Please design the frame of a miniature screw-driven slider; we need 20,000 a year. It joins motor, guide rods and screw bearing and bolts to the host.

Datum: x from the motor-end support's inner face, y from the centre line, z from the host's face.

- The far support's inner face is at x = 74.5.
- Screw axis: z = 10. A spigot enters each support there, in a 4.5 H7 seat; the motor-end one is 0.9 long and comes from outside.
- Two hardened rods, 2.995 across with 0.3 end chamfers, pass through both supports at y = ±5.25, z = 6.25. The carriage lines them up before they are fixed. The motor blocks their rear ends; hold the front.
- The steel motor can, 15 across, sits outside on the screw axis and is laser-welded to the support at three spots round its edge.
- Host screws: M3 from below at x = 5 and 69.5, 0.5 N m.
- The carriage's underside passes at z = 1.8; an arch along its middle, which rises to z = 3.6 at y = 0, clears the ends of the host's screws up to z = 3.2.

The screw pushes the far support outwards with up to 7 N. Air is -20 to 50 °C.

The frame needs two parallel walls and a base that stays under the carriage, so I bend a U from 1.2 mm galvanised steel. That leaves 0.6 mm below the carriage and takes the whole 0.9 mm spigot. The 0.3 mm lead-in leaves at most 0.6 mm of it gripped, so it only centres the motor; the welds hold it. At this volume a progressive die pays.

At the far wall 7 N acts 9.4 mm above the middle of the base. Its foot, 11.8 mm wide beside the 3.2 mm window and coined to 1.15, sees 66/(11.8 x 1.15²/6) = 25 MPa.

The motor wall is rounded to R7.5 to match the can; the far wall stops at 14 mm. Rod holes are 3.1 mm, which leaves room to line up the rods and for adhesive. Only 0.7 mm remains outside them, so they are pierced small and then sized. Three lugs staked over each rod's front chamfer keep it in.

The base is tapped M3 through the sheet, which saves nuts; whether 2.4 turns bear 0.5 N m must be tested.

The part in CadQuery (millimetres):

```python
"""Bracket."""

import cadquery as cq

SPAN = 74.5  # between the walls
AXIS_Z = 10
ROD_Y = 5.25
ROD_Z = 6.25
SHEET = 1.2
BEND_R = 1
BASE_W = 15.6
WALL_W = 15
FAR_WALL_H = 14
FAR_WALL_R = 0.4
SHOULDER_X = 1.6  # the base narrows to the walls' width here
NOTCH_X = 9.5
NOTCH_L = 8
NOTCH_DEPTH = 2
NOTCH_R = 0.3
MOUNT_D = 3  # tapped M3 through the whole sheet; the host's screws come from below, at 0.5 N m, and may stand 2 above the base
MOUNT_X = 5
MOUNT_XS = (MOUNT_X, SPAN - MOUNT_X)
WINDOW_W = 3.2  # eases each bend
WINDOW_TOP = 2.8
WINDOW_R = 0.5
SEAT_D = 4.5  # for the tip bearing and the front bush
LEAD_IN = 0.3
COIN_DEPTH = 0.05  # the die sets each bend along its foot
ROD_D = 2.995  # 3 g6, for the ball bushes
ROD_HOLE_D = 3.1
ROD_CHAMFER = 0.3
STAKES = 3  # lugs of the far wall are staked over each rod's chamfer
STAKE_ARC = 70
STAKE_W = 0.4  # of the punch's mark
STAKE_DEPTH = 0.25


def half_section(points):
    """The face that a round piece is revolved from: (radius, z) corners."""
    return cq.Workplane("XZ").polyline(points).close()


def stake():
    """The lug on a rod's chamfer and the mark that the punch leaves beside it; the wall's outside is on z = 0."""
    hole, flat = ROD_HOLE_D / 2, ROD_D / 2 - ROD_CHAMFER
    sections = (half_section([(flat, 0), (hole, flat - hole), (hole + STAKE_W, flat - hole), (hole + STAKE_W, 0)]),
                half_section([(hole, 0), (hole + STAKE_W / 2, -STAKE_DEPTH), (hole + STAKE_W, 0)]))
    return [section.revolve(STAKE_ARC, (0, 0, 0), (0, 1, 0)) for section in sections]


staked = True

outer_r = BEND_R + SHEET
lug, mark = stake()

# The U, at the walls' width
inside = (
    cq.Workplane(origin=(SPAN / 2, 0, SHEET))
    .box(SPAN, WALL_W, 2 * AXIS_Z, centered=(True, True, False))
    .edges("|Y").fillet(BEND_R)
)
bracket = (
    cq.Workplane(origin=(SPAN / 2, 0, 0))
    .box(SPAN + 2 * SHEET, WALL_W, AXIS_Z, centered=(True, True, False))
    .edges("|Y and <Z").fillet(outer_r)
    .cut(inside)
)

# Round top of the motor wall, square top of the far wall
round_top = (
    cq.Workplane("YZ")
    .moveTo(-WALL_W / 2, AXIS_Z)
    .threePointArc((0, AXIS_Z + WALL_W / 2), (WALL_W / 2, AXIS_Z))
    .close()
    .extrude(-SHEET)
)
square_top = (
    cq.Workplane(origin=(SPAN, 0, AXIS_Z))
    .box(SHEET, WALL_W, FAR_WALL_H - AXIS_Z, centered=(False, True, False))
    .edges("|X and >Z").fillet(FAR_WALL_R)
)
bracket = bracket.union(round_top).union(square_top)

# Base, with its notches and mounting holes
base = cq.Workplane(origin=(SPAN / 2, 0, 0)).box(
    SPAN - 2 * SHOULDER_X, BASE_W, SHEET, centered=(True, True, False)
)
notches = (
    cq.Workplane(origin=(SPAN / 2, 0, 0))
    .rarray(SPAN - 2 * NOTCH_X - NOTCH_L, BASE_W, 2, 2)
    .rect(NOTCH_L, 2 * NOTCH_DEPTH)
    .extrude(SHEET)
    .edges("|Z").fillet(NOTCH_R)
)
mounts = cq.Workplane().pushPoints([(x, 0) for x in MOUNT_XS]).circle(MOUNT_D / 2).extrude(SHEET)
coins = (
    cq.Workplane(origin=(SPAN / 2, 0, SHEET))
    .rarray(SPAN - BEND_R - SHOULDER_X, 1, 2, 1)
    .rect(SHOULDER_X - BEND_R, BASE_W)
    .extrude(-COIN_DEPTH)
)
bracket = bracket.union(base).cut(notches).cut(mounts).cut(coins)

# A window through each bend, from the base up into the wall
for x in (-SHEET, SPAN + SHEET):
    in_base = (
        cq.Workplane(origin=(x, 0, 0))
        .box(2 * (SHOULDER_X + SHEET), WINDOW_W, outer_r, centered=(True, True, False))
        .edges("|Z").fillet(WINDOW_R)
    )
    in_wall = (
        cq.Workplane(origin=(x, 0, 0))
        .box(2 * outer_r, WINDOW_W, 2 * WINDOW_TOP)
        .edges("|X").fillet(WINDOW_R)
    )
    bracket = bracket.cut(in_base).cut(in_wall)

# Seats of the bearings and rods
for x in (-SHEET, SPAN):
    seats = (
        cq.Workplane("YZ", origin=(x, 0, 0))
        .pushPoints([(0, AXIS_Z)])
        .circle(SEAT_D / 2)
        .pushPoints([(-ROD_Y, ROD_Z), (ROD_Y, ROD_Z)])
        .circle(ROD_HOLE_D / 2)
        .extrude(SHEET)
    )
    bracket = bracket.cut(seats)
bracket = (
    bracket.faces("<X")
    .workplane(origin=(-SHEET, 0, AXIS_Z))
    .cskHole(SEAT_D, SEAT_D + 2 * LEAD_IN, 90, depth=SHEET)
)
if staked:
    for y in (-ROD_Y, ROD_Y):
        rod = cq.Location(cq.Plane((SPAN + SHEET, y, ROD_Z), (0, 1, 0), (1, 0, 0)))
        for i in range(STAKES):
            place = rod * cq.Location((0, 0, 0), (0, 0, 1), 90 - STAKE_ARC / 2 + i * 360 / STAKES)
            bracket = (
                bracket.union(cq.Workplane(obj=lug.val().moved(place)))
                .cut(cq.Workplane(obj=mark.val().moved(place)))
            )

result = bracket
```
